Each cryopump has two small ports on top of its vessel: one takes a bought sensor feedthrough, the other the pressure relief line. Design one part for both, 800 a year.

Datum is the top of the vessel's plate, stainless 304, 12 mm thick, with a 17 mm hole at each port. The port's face must stand 18 mm above it.

Both counterparts are CF16 flanges: 34 mm outside, 7.5 mm thick, with six 4.4 mm holes on 27 mm. M4 screws 14 mm long come down through them. The seal is a copper gasket, 21.25 mm across and 2 mm thick, and the faces end 0.3 mm apart. The counterpart bites the gasket on an 18.3 mm circle.

Four thin sensor wires pass through one port. Through the other, gas leaves to a tube of 11 mm bore. The vessel works at 1e-8 mbar and is warmed to 60 °C at most; pockets that trap gas are not acceptable.

A copper gasket needs a hard edge on each side, and the plate is 304, so the stub is turned from 304 bar and welded in. The knife edge is turned too, and the threads are tapped.

The edge runs on the 18.3 mm circle, 0.65 mm below the face. With the faces 0.3 mm apart the two edges are 1.6 mm apart, so each bites 0.2 mm into the 2 mm gasket. A 21.4 mm recess centres the gasket.

The flange is 34 mm across and 7.5 mm thick, with six M4 threads right through. The 14 mm screws reach 6.2 mm below the face and so do not stick out. Below the flange the body narrows to 19 mm, which leaves 2 mm between it and the threads.

At the plate it steps to a 16.9 mm nose, 12 mm long, which ends flush with the underside. The weld can therefore lie on the vacuum side and close the gap round the nose. The 14 mm bore is wider than the relief line's 11 mm.

The part in CadQuery (millimetres):

```python
"""CF stub."""

from math import radians, tan
import cadquery as cq

BASE_T = 12
CF_T = 7.5
CF_PCD = 27
CF_STUB_H = 18
CF_KNIFE = [(8.85, -1.2), (9.15, -0.65), (10.7, -0.65 - 1.55 * tan(radians(20))), (10.7, 0)]
CF_TAPPED = 4


def cf_flange():
    """CF16 flange with its knife edge, the face at z = 0."""
    recess = (
        cq.Workplane("XZ")
        .polyline([(0, 0), (0, CF_KNIFE[0][1]), *CF_KNIFE])
        .close()
        .revolve(360, (0, 0, 0), (0, 1, 0))
    )
    r, z = CF_KNIFE[2]
    return (
        cq.Workplane("XY")
        .circle(34 / 2)
        .extrude(-CF_T)
        .cut(recess)
        .edges("%CIRCLE")
        .filter(lambda e: abs(e.radius() - r) < 0.01 and abs(e.Center().z - z) < 0.01)
        .fillet(0.5)
    )


stub = (
    cq.Workplane("XY", origin=(0, 0, -CF_T))
    .circle(19 / 2)
    .extrude(CF_T - CF_STUB_H)
)
base = (
    cq.Workplane("XY", origin=(0, 0, -CF_STUB_H))
    .circle(16.9 / 2)
    .extrude(-BASE_T)
)
bore = cq.Workplane("XY").circle(14 / 2).extrude(-CF_STUB_H - BASE_T)
tapped = (
    cq.Workplane("XY")
    .polarArray(CF_PCD / 2, 30, 360, 6)
    .circle(CF_TAPPED / 2)
    .extrude(-CF_T)
)

result = cf_flange().union(stub).union(base).cut(bore).cut(tapped)
```
